- Turns on a lower arm and carries a lifting parallelogram. Datum: middle of the underside; x forward, z up.
- Below: a 14.05 mm pin shank, 16 mm long, on the z axis; 30 N·m of bending. A 4 mm dowel at 17.2 mm radius reaches 4 mm into the underside. Turn ±150°, with the dowel at −x in mid-travel.
- Two 6 mm link pins across, at x 14, z 67 and z 27; 700 and 500 N. The links' bushes sit 26 mm apart, one of each pair sprung inward. The upper link's roof passes 9.5 mm above its pin, from −30° to +45°.
- Gas spring, 200 N: its eye hangs on a 6 mm cross pin, 26 mm long, at x 16, adjustable from z 38 to 49.
- The eye's slider is 13.8 mm wide and reaches back to x −1. An M5 × 25 cap screw at x 5 moves it, turned from above with a 4 mm key. This is done with the arm at its lowest, where the upper link's roof leaves the screw open.
- 300 a year.

Everything here is about position between crossing axes, so I mill the knuckle from a 6061 block in five set-ups and anodise it. At 300 a year a casting would still need nearly all these cuts.

A 44 mm round base, 7 mm high, carries a 26 mm thick upright that fits between the bushes. The 14 mm seat is 17 mm deep. The peak pressure from 30 N·m is 6 × 30,000 / (14 × 16²) = 50 MPa, which 6061 takes. A curved groove 4.5 mm deep in the underside gives the stop.

Round the upper pin the outline has a 9 mm radius, 0.5 mm inside the link's roof, and the back slopes away to clear it at +45°.

The slider runs in a 14 mm wide pocket, open to the front. The pocket is 30.2 mm high and holds the 30 mm screw captive. Slots in both cheeks guide the cross pin. They and the pocket's back take the spring's push to the rear; the screw takes the part along the slots. A 5 mm hole from a spot face lets the key in.

CAD program (CadQuery, mm):

```python
"""Elbow knuckle."""

import math
import cadquery as cq

ELBOW_TRAVEL = (-150, 150)
LIFT_TRAVEL = (-30, 45)
HUB_D = 44
SHANK_D = 14
SHANK_L = 16
DOWEL_D = 4
GROOVE_W = 4.4
SWIVEL_STOP_R = 17.2
SWIVEL_GROOVE_H = 4.5
LIFT_SPAN = 40
PIVOT_X = 14
PIVOT_Z = 67
KNUCKLE_W, KNUCKLE_R, KNUCKLE_BASE, KNUCKLE_BACK, KNUCKLE_FRONT, KNUCKLE_ROOT, KNUCKLE_SHOULDER = 26, 9, 7, -17, 16, 5.5, 12
LIFT_ROOF = 9.5
LIFT_END = 14
PIN_D = 6
KNUCKLE_RELIEF = 3
SPRING_X = 2
SPRING_DROPS = (18, 29)
ADJUST_X = -9
ADJUST_KEY = 5
ADJUST_SPOT_D, ADJUST_SPOT_Z = 7, 66  # spot face in the knuckle's sloping back, on which the key's hole starts
POCKET_W, POCKET_BACK, POCKET_TOP, POCKET_H, POCKET_R = 14, -15, -5.3, 30.2, 3.2
MOUTH_X, MOUTH_TOP, MOUTH_H = 4, -1.5, 37  # the pocket's mouth clears the spring's eye at every setting and lift
LEAD_IN, DRILL_POINT = 0.3, 0.3  # chamfer of a bore; height of a 118 degree point, in diameters


def polar(r, degrees):
    return r * math.cos(math.radians(degrees)), r * math.sin(math.radians(degrees))


def belt(*wheels):
    """The outline, in x and z, of a belt laid anticlockwise round wheels (x, y, radius), from a sharp corner; a negative radius is a hollow, 0 a sharp corner."""
    normals = [math.atan2(b[1] - a[1], b[0] - a[0]) - math.acos((a[2] - b[2]) / math.dist(a[:2], b[:2])) for a, b in zip(wheels, wheels[1:] + wheels[:1])]
    wire = cq.Workplane("XZ").moveTo(*wheels[0][:2])
    for k, (x, y, r) in enumerate(wheels[1:], 1):
        if not r:
            wire = wire.lineTo(x, y)
            continue
        start, sense = normals[k - 1], math.copysign(1, r)
        wrap = sense * ((sense * (normals[k] - start)) % math.tau)
        first, middle, last = [(x + r * math.cos(start + wrap * f), y + r * math.sin(start + wrap * f)) for f in (0, 0.5, 1)]
        wire = wire.lineTo(*first).threePointArc(middle, last)
    return wire.close()


def swivel_groove():
    """The dowel meets the groove's ends at the limits of travel."""
    half = (ELBOW_TRAVEL[1] - ELBOW_TRAVEL[0]) / 2 - math.degrees((GROOVE_W - DOWEL_D) / 2 / SWIVEL_STOP_R)
    start, end = 180 - half, 180 + half
    outer, inner = SWIVEL_STOP_R + GROOVE_W / 2, SWIVEL_STOP_R - GROOVE_W / 2

    def tip(angle, sense):
        (x, y), (dx, dy) = polar(SWIVEL_STOP_R, angle), polar(GROOVE_W / 2, angle + sense * 90)
        return x + dx, y + dy

    return (
        cq.Workplane("XY")
        .moveTo(*polar(outer, start))
        .threePointArc((-outer, 0), polar(outer, end))
        .threePointArc(tip(end, 1), polar(inner, end))
        .threePointArc((-inner, 0), polar(inner, start))
        .threePointArc(tip(start, -1), polar(outer, start))
        .close()
        .extrude(SWIVEL_GROOVE_H)
    )


def roof_wheel(lift, end, reach, r):
    """A wheel of radius r, tangent to the knuckle's face that just clears the lift link's roof at that lift; end is -1 at the link's rear pin, as here, and 1 at its front pin."""
    normal = 90 + lift - end * (KNUCKLE_RELIEF + math.degrees(math.acos(LIFT_ROOF / LIFT_END) - math.acos(KNUCKLE_R / LIFT_END)))
    nx, nz = polar(1, normal)
    return reach, (KNUCKLE_R - r - nx * reach) / nz, r


def elbow_profile():
    """In x and z, from the middle of the underside."""
    x, z, r = roof_wheel(LIFT_TRAVEL[1], -1, KNUCKLE_BACK + KNUCKLE_SHOULDER - PIVOT_X, KNUCKLE_SHOULDER)
    root, out = KNUCKLE_BASE + KNUCKLE_ROOT, HUB_D / 2 + 2
    return belt((-out, 1, 0), (out, 1, 0), (out, KNUCKLE_BASE, 0), (KNUCKLE_FRONT + KNUCKLE_ROOT, root, -KNUCKLE_ROOT), (PIVOT_X, PIVOT_Z - LIFT_SPAN, KNUCKLE_R),
                (PIVOT_X, PIVOT_Z, KNUCKLE_R), (PIVOT_X + x, PIVOT_Z + z, r), (KNUCKLE_BACK - KNUCKLE_ROOT, root, -KNUCKLE_ROOT), (-out, KNUCKLE_BASE, 0))


def slider_pocket(x, top, height):
    """Open to the front, from x on"""
    return (
        cq.Workplane("YZ", origin=(PIVOT_X + x, 0, PIVOT_Z + top - height / 2))
        .rect(POCKET_W, height)
        .extrude(HUB_D)
        .edges("|X")
        .fillet(POCKET_R)
    )


def slider_guide():
    """The slot that the slider's pin runs in"""
    width = PIN_D + 0.1
    return (
        cq.Workplane("XZ")
        .center(PIVOT_X + SPRING_X, PIVOT_Z - sum(SPRING_DROPS) / 2)
        .slot2D(SPRING_DROPS[1] - SPRING_DROPS[0] + width, width, 90)
        .extrude(KNUCKLE_W / 2, both=True)
    )


def shank_bore():
    """Drilled, reamed and countersunk from the underside"""
    r, core, sink, depth = SHANK_D / 2, (SHANK_D - 0.5) / 2, (SHANK_D + 1) / 2, SHANK_L + 1
    return (
        cq.Workplane("XZ")
        .polyline([(0, 0), (sink, 0), (r, sink - r), (r, depth), (core, depth), (core, depth + 1), (0, depth + 1 + 2 * core * DRILL_POINT)])
        .close()
        .revolve(360, (0, 0, 0), (0, 1, 0))
    )


ELBOW_TRIM = KNUCKLE_BASE + KNUCKLE_ROOT + 1  # up to this height the upright is trimmed to the base's radius
KNUCKLE_TOP = PIVOT_Z + KNUCKLE_R

knuckle = (
    elbow_profile()
    .extrude(KNUCKLE_W / 2, both=True)
    .cut(cq.Workplane("XY").circle(HUB_D).circle(HUB_D / 2).extrude(ELBOW_TRIM))
    .union(cq.Workplane("XY").circle(HUB_D / 2).extrude(KNUCKLE_BASE))
    .cut(slider_pocket(POCKET_BACK, POCKET_TOP, POCKET_H))
    .cut(slider_pocket(MOUTH_X, MOUTH_TOP, MOUTH_H))
    .cut(slider_guide())
    .cut(swivel_groove())
    .cut(shank_bore())
)

# lift pins
knuckle = (
    knuckle.copyWorkplane(cq.Workplane("XZ", origin=(0, -KNUCKLE_W / 2, 0)))
    .pushPoints([(PIVOT_X, PIVOT_Z), (PIVOT_X, PIVOT_Z - LIFT_SPAN)])
    .cskHole(PIN_D, PIN_D + 2 * LEAD_IN, 90)
)

# adjusting key
knuckle = (
    knuckle.copyWorkplane(cq.Workplane("XY", origin=(0, 0, KNUCKLE_TOP)))
    .pushPoints([(PIVOT_X + ADJUST_X, 0)])
    .cboreHole(ADJUST_KEY, ADJUST_SPOT_D, KNUCKLE_TOP - ADJUST_SPOT_Z, depth=KNUCKLE_R - POCKET_TOP + 1)
)

result = knuckle
```
